- Trim for the sloping edge of a small gabled garden roof, four to a roof, 20,000 a year.
- It hides and shelters the ends of the roof slats, which soak up rain.
- Datum: the peak, where the top edges of two rafters meet. Each rafter slopes down at 27.5° and is 210 mm long, 25 mm deep and 12 mm thick.
- The slat ends are flush with the rafter's outer face. They stand up to 13 mm above its top edge.
- The board lies flat on that face and can be fixed only to the rafter.
- At the peak it meets its opposite number on a vertical line.
- Load: knocks and the odd hand. Weather on all sides.

The board needs enough height to cover the slats and still find rafter to hold on to. It is 30 mm wide: 16 mm above the rafter's top edge, which clears the highest slat by 3 mm, and 14 mm below it for glue and two brads.

Planed spruce, 6 mm thick, is enough, since the rafter backs it. A 15 mm brad then goes 9 mm into the 12 mm rafter and doesn't come through.

The upper end is cut plumb, 27.5° off square, so that two boards close at the peak. The lower end is square. Along its top edge the board measures 220 mm, which carries it just under 2 mm past the rafter's end and covers the end of the lowest slat.

Both cuts are straight saw cuts and the faces are plain, so the same piece turned over serves the opposite slope.

The model, in CadQuery:

```python
"""Barge board.

The origin is the upper end of its top edge, in the middle of its thickness: 18 mm plumb above the brief's datum.
y runs down the slope, z square out of it.
"""

from math import radians, tan
import cadquery as cq

PITCH = 27.5
BARGE_W = 30
BARGE_L = 220
SLAT_T = 6
TAN_P = tan(radians(PITCH))

outline = [(0, 0), (BARGE_W * TAN_P, -BARGE_W), (BARGE_L, -BARGE_W), (BARGE_L, 0)]
length = SLAT_T

board = cq.Workplane("YZ").polyline(outline).close().extrude(length / 2, both=True)

result = board
```
